We need the tilting plate that sets a pump's piston stroke; 1,200 a year. Origin: where the upright pivot axis crosses the shaft axis. x points back, square to the running face.

- Nine bronze slippers, 34 mm across with a 0.8 mm chamfer round the sole, run on a flat face at x = -14, their centres 57 to 60.5 mm from the x axis. Together they press with up to 82 kN.
- Two fixed bronze half shells, radius 62 about the pivot, lie in front, 36 to 62 mm above and below the shaft, 80 mm across. The upper one carries most and wants pressure oil at mid-width.
- A 56 mm shaft passes through at every angle from 0 to 15°.
- A ball guide, 78 mm sphere about the origin, ends 21 mm in front of it.
- Behind the face turn the slippers' retainer, 149.5 mm across, and the barrel, 147 mm across. Whatever reaches back to the sliding block must pass over them.
- A sliding block, bore 24, height 93 to 106, swings the plate with up to 36 kN on an 80 mm radius, evenly to both sides of the shaft.
- An indicator spindle on the pivot axis has a tang 5 mm wide, its end at 94.5.

Arm, journals and plate make an awkward lump to cut from solid, so this is a sand casting in GJS-600. It is machined and nitrided; journals and pin are ground and the running face is lapped.

- The face is 154 mm across and carries the slippers' soles at their outermost.
- Between the two journals a rib stands 4 mm proud. It fits between the shells with 0.05 mm at each side and locates the plate in height.
- Two overlapping 62 mm bores, 15° apart, clear the shaft at both ends of the swing. A 76 mm recess clears the ball guide.
- The arm is 22 mm deep at its root and about 64 mm wide. There 36 kN on a 93 mm lever gives about 230 MPa. It thins to 15 mm to pass under the block.
- The pin is part of the casting, 23.95 mm thick and set 7.5° off the x axis, so it swings evenly.
- A 4 mm drilling from the face to the upper journal takes oil from each passing slipper.

The part in build123d (millimetres):

```python
"""Cradle."""

from collections import namedtuple
from math import copysign, cos, radians, sin, tan
from build123d import *

STOCK = 5.5
X, Y, Z = Vector(1, 0, 0), Vector(0, 1, 0), Vector(0, 0, 1)
SIDES = (-1, 1)
EDGE = 0.5
SWASH = 15
BALL_CIRCLE_R = 57
SOLE = 14
GUIDE_R, GUIDE_L = 39, 21
JOURNAL_R, JOURNAL_ANGLE, JOURNAL_Z, RIB, WING_X, CRADLE_R, CRADLE_HOLE = 62, 57, 36, 4, -26, 77.5, 62
SHELL_W = 26
ARM_L, ARM_BOTTOM, ARM_TOP, ARM_CROWN, ARM_ROOT, ARM_W, ARM_END_R, ARM_FILLET = 80, 78, 93, 100, -42, 64, 19, 4
DRIVE_PIN_D = 24
PIN_FILLET = 1.5
BLOCK_H = 13
SPINDLE_D = 12
TANG_W = 5
TANG_L = 6
Drilling = namedtuple("Drilling", "at along d depth pitch thread seat reamed flat sink", defaults=(0, 0, None, False, False, 0))
DRILL_POINT = tan(radians(20)) / 2


def drill(holes):
    """Cuts the holes into the piece that is being built."""
    cutters = []
    for h in holes:
        plane, core = Plane(h.at, z_dir=h.along), h.d - h.pitch
        cutters += [Solid.make_cylinder(d / 2, depth, plane) for d, depth in ((core, h.depth), (h.d, h.thread), h.seat or (0, 0)) if depth]
        if not h.flat and core < 25:
            cutters.append(Solid.make_cone(core / 2, 0, core * DRILL_POINT, plane.offset(h.depth)))
        if h.sink:
            cutters.append(Solid.make_cone(h.sink / 2, 0, h.sink / 2, plane))
    add(cutters, mode=Mode.SUBTRACT)


def face_off(way, at):
    """Machines away all that lies beyond a plane."""
    split(bisect_by=Plane(way * at, z_dir=way), keep=Keep.BOTTOM)


def outline(points, plane=Plane.XZ):
    """A face through the points; a third number is the radius of the arc that ends there, positive if clockwise."""
    with BuildSketch(plane) as sketch:
        with BuildLine():
            for a, b in zip(points, points[1:] + points[:1]):
                RadiusArc(a[:2], b[:2], copysign(max(abs(b[2]), (Vector(b[:2]) - Vector(a[:2])).length / 2), b[2])) if len(b) > 2 else Line(a[:2], b)
        make_face()
    return sketch.sketch


def rounded(corners, plane=Plane.XY):
    """A polygon of (u, v, corner radius)."""
    with BuildSketch(plane) as sketch:
        add(outline([c[:2] for c in corners], Plane.XY))
        for u, v, r in corners:
            if r:
                fillet(sketch.vertices().sort_by_distance((u, v, 0))[0], r)
    return sketch.sketch


def both_sides(half):
    return half + [(-u, *rest) for u, *rest in reversed(half) if u]


def polar(r, angle):
    return r * cos(radians(angle)), r * sin(radians(angle))


SHELL_Z = JOURNAL_Z + SHELL_W / 2
DRIVE_PIN = polar(ARM_L, -SWASH / 2)
PIN_R, PIN_TOP = (DRIVE_PIN_D - 0.05) / 2, ARM_TOP + BLOCK_H - 1
CRADLE_BORES = [Drilling(way * SOLE / 2, way, CRADLE_HOLE, JOURNAL_R) for way in (-X, -Vector(*polar(1, -SWASH)))]
GUIDE_RECESS = Drilling((0, 0, 0), -X, 2 * GUIDE_R - 2, GUIDE_L + 9)


def journal(r, wing, closed_at):
    """Plan of the cradle's front: the journal's arc blends into two wings."""
    (c, s), reach = polar(1, JOURNAL_ANGLE), CRADLE_R + 12
    return [(x, y, radius) for y, x, radius in both_sides([(0, -r / c, r), ((r + wing * c) / s, wing, 10), (reach, wing, 0), (reach, closed_at, 0)])]


JOURNAL_CUT = journal(JOURNAL_R, WING_X, -2 * JOURNAL_R)
RIB_Z, CRADLE_PARTING, CRADLE_STOCK, BEYOND = JOURNAL_Z - 0.05, WING_X - RIB, 2.5, 1.5 * ARM_L
SWASH_CUT = [(-SOLE, -BEYOND, 0), (BEYOND, -BEYOND, 0), (BEYOND, ARM_BOTTOM, 0), (-SOLE, ARM_BOTTOM, ARM_FILLET)]
CROWN_CUT = [(-JOURNAL_R, ARM_CROWN, 0), (20, ARM_CROWN, 0), (45, ARM_TOP, 20), (60, ARM_TOP, 0), (60, BEYOND, 0), (-JOURNAL_R, BEYOND, 0)]
PIN_CUT = [(PIN_R, ARM_TOP, PIN_FILLET), (2 * ARM_END_R - 5, ARM_TOP, 0), (2 * ARM_END_R - 5, BEYOND, 0), (PIN_R, BEYOND, 0)]
OIL_MOUTH = Vector(-SOLE, 0, BALL_CIRCLE_R)
OIL_WAY = (Vector(*polar(-JOURNAL_R, -SWASH / 2), SHELL_Z) - OIL_MOUTH).normalized()
JOURNAL_FEED = Drilling(OIL_MOUTH - OIL_WAY, OIL_WAY, 4, JOURNAL_R - SOLE + 4)


def cradle_casting():
    """Parted at the front of the wings, with stock on the swash face and the arm."""
    parting, face, tip, under = CRADLE_PARTING, CRADLE_STOCK - SOLE, ARM_L + ARM_END_R + 1, ARM_BOTTOM - CRADLE_STOCK
    with BuildPart() as casting:
        revolve(outline([(-JOURNAL_R - RIB - 1, 0), (-JOURNAL_R - RIB - 1, CRADLE_R - 14), (parting, CRADLE_R), (0, CRADLE_R - 1), (0, 0)], Plane.XY), Axis.X)
        extrude(rounded(journal(JOURNAL_R + RIB, parting, face)), CRADLE_R + 1, both=True, mode=Mode.INTERSECT)
        with BuildPart():
            side = [(ARM_ROOT, 55, 0), (face, 55, 0), (face, under - 2, 0), (tip, under + EDGE, 0),
                    (tip, PIN_TOP + STOCK / 2, 0), (parting, PIN_TOP + STOCK, 0), (ARM_ROOT, ARM_TOP - 10, 0)]
            extrude(rounded(side, Plane.XZ), ARM_W, both=True)
            x, y, r = *DRIVE_PIN, ARM_END_R
            top = [(ARM_ROOT, 2 - ARM_W / 2), (parting, -ARM_W / 2 - 2), (x, y - r), (x, y + r, -r), (parting, ARM_W / 2 + 2), (ARM_ROOT, ARM_W / 2 - 2)]
            extrude(outline(top, Plane.XY), 2 * ARM_TOP, dir=Z, mode=Mode.INTERSECT)
        fillet([e for e in casting.edges(Select.NEW) if e.center().X < -SOLE], 3)
    return casting.part


with BuildPart() as cradle:
    add(cradle_casting())
    face_off(Z, PIN_TOP)
    for cut in (SWASH_CUT, CROWN_CUT):
        extrude(rounded(cut, Plane.XZ), BEYOND, both=True, mode=Mode.SUBTRACT)
    revolve(rounded(PIN_CUT, Plane((*DRIVE_PIN, 0), X, -Y)), Axis((*DRIVE_PIN, 0), Z), mode=Mode.SUBTRACT)
    for s in SIDES:
        extrude(rounded(JOURNAL_CUT, Plane.XY.offset(s * RIB_Z)), CRADLE_R, dir=Z * s, mode=Mode.SUBTRACT)
    for hole in (GUIDE_RECESS, *CRADLE_BORES, JOURNAL_FEED):
        drill([hole])
    with BuildSketch(Plane.XY.offset(ARM_CROWN)):  # takes the indicator's tang
        SlotCenterToCenter(SPINDLE_D, TANG_W)
    extrude(amount=-TANG_L, mode=Mode.SUBTRACT)

result = cradle.part
```
